Each wheel of a 1 kg stunt car hangs on a short stub shaft, driven from a clutch hub inside the gearbox. Distances run inboard from the face on which the wheel bears.

- Wheel: a hexagon socket, 10.15 mm across flats at its mouth, covers the first 4.5 mm. An M3 x 6 screw holds it, through 2.5 mm of floor and washer.
- Outer bush: 6 mm bore, from 5.2 to 13.2 mm. Its outer face takes thrust, and the bore has a 0.5 mm chamfer there.
- Clutch hub: from 15.3 to 26.5 mm, with a hexagon bore of 4.96 mm across flats over its outer 7.9 mm. It slides on from the inboard end.
- A DIN 6799 size 4 clip holds the hub, with its outboard face at 26.6 mm.
- Inner bush: 5 mm bore, from 27.5 to 33.5 mm.

Loads: 0.42 N m in a reversal, about 0.6 N m when the clutch slips, and 380 N in a landing, acting 12.8 mm outboard of the datum face. Speed 550 rpm, in dust. Needed: 400,000 a year.

Bending decides the journal. The 380 N acts 18 mm outside the outer bush. On a 5.8 mm shaft that is about 360 MPa, which calls for hardened steel.

Cold heading suits 400,000 a year. It upsets the 10 mm hexagon head from wire and forms the 5 mm hexagon in the same run, where turning from bar would cut most of the metal away. 23MnB4 heads well and hardens afterwards.

The sizes step down inboard: a 5.8 mm journal, a hexagon 5.77 mm over its corners, then a 4.8 mm tail. So the shaft enters from outside and the hub slides on from inside. Both journals have 0.2 mm of play in their bushes.

The head is 5 mm long and its underside runs on the outer bush. A 0.5 mm fillet eases the corner there. The clip's groove is rolled to 4 mm, which leaves a thin 0.4 mm shoulder. DIN 6799 gives this clip for shafts of 5 to 7 mm, so the 4.8 mm tail lies just under its range. The shoulder still holds: a wheel's own inertia pulls on it with less than the 380 N of a landing, and even that, on a third of its 5.5 mm², is about 210 MPa. The M3 thread is 4.25 mm deep for 3.5 mm of screw. The shaft is blackened last.

CAD program (FreeCAD, mm):

```python
"""Half shaft. z runs outboard from the car's middle plane; the wheel bears on the face at z = 66.2 (HEAD_TO), the brief's datum."""

import math
import FreeCAD as App
import Part
from FreeCAD import Vector

SHAFT_END, HEX_FROM, HEX_TO, HEAD_FROM, HEAD_TO = 32.7, 42, 50.9, 61.2, 66.2
JOURNAL, TAIL_JOURNAL, RUN_PLAY = 6, 5, 0.2
SHAFT_HEX = 5
HEAD_HEX = 10
TAP_DEPTH, DRILL_DEPTH, SHAFT_EDGE, HEX_LEAD = 4.25, 5, 0.5, 1
CLIP_GROOVE = 4
GROOVE_W = 0.8
CLIP_T = 0.7
CLIP_AT = 38.9


def polar(radius, angle):
    return radius * math.cos(math.radians(angle)), radius * math.sin(math.radians(angle))


def hexagon(across_flats, z):
    points = [Vector(*polar(across_flats / math.sqrt(3), 60 * k), z) for k in range(6)]
    return Part.Face(Part.makePolygon(points + points[:1]))


def turned(points):
    """Revolves a profile of (radius, z) about z."""
    corners = [Vector(r, 0, z) for r, z in points]
    return Part.Face(Part.makePolygon(corners + corners[:1])).revolve(Vector(0, 0, 0), Vector(0, 0, 1), 360)


def shaft_profile():
    """Radius and z of the half shaft's shank, from its chamfered tail to the fillet under its head."""
    tail, journal, corner = (TAIL_JOURNAL - RUN_PLAY) / 2, (JOURNAL - RUN_PLAY) / 2, SHAFT_HEX / math.sqrt(3)
    # the lead cone meets the hexagon's corners at HEX_LEAD and runs on as far again, clear of them
    blank = 2 * corner - tail
    return [(0, SHAFT_END), (tail - SHAFT_EDGE, SHAFT_END), (tail, SHAFT_END + SHAFT_EDGE), (tail, HEX_FROM), (blank, HEX_FROM + 2 * HEX_LEAD), (blank, HEX_TO),
            (journal, HEX_TO), (journal, HEAD_FROM)]


corner, groove_end = HEAD_HEX / math.sqrt(3), CLIP_AT + CLIP_T
shaft = turned(shaft_profile() + [(corner + 0.1, HEAD_FROM), (corner + 0.1, HEAD_TO - 0.5), (HEAD_HEX / 2 - 0.1, HEAD_TO), (0, HEAD_TO)])
under_head = [e for e in shaft.Edges if isinstance(e.Curve, Part.Circle) and abs(e.Curve.Center.z - HEAD_FROM) < 1e-4]
shaft = shaft.makeFillet(SHAFT_EDGE, [min(under_head, key=lambda e: e.Curve.Radius)])
for across_flats, z0, z1 in ((SHAFT_HEX, HEX_FROM, HEX_TO), (HEAD_HEX, HEAD_FROM, HEAD_TO)):
    ring = Part.makeCylinder(HEAD_HEX, z1 - z0, Vector(0, 0, z0))
    shaft = shaft.cut(ring.cut(hexagon(across_flats, z0).extrude(Vector(0, 0, z1 - z0))))
shaft = shaft.cut(turned([(CLIP_GROOVE / 2, groove_end - GROOVE_W), (JOURNAL, groove_end - GROOVE_W), (JOURNAL, groove_end), (CLIP_GROOVE / 2, groove_end)]))
shaft = shaft.cut(turned([(0, HEAD_TO), (1.5, HEAD_TO), (1.5, HEAD_TO - TAP_DEPTH), (1.25, HEAD_TO - TAP_DEPTH), (1.25, HEAD_TO - DRILL_DEPTH), (0, HEAD_TO - DRILL_DEPTH - 0.75)]))  # M3

result = shaft.removeSplitter()
Part.show(result)
```
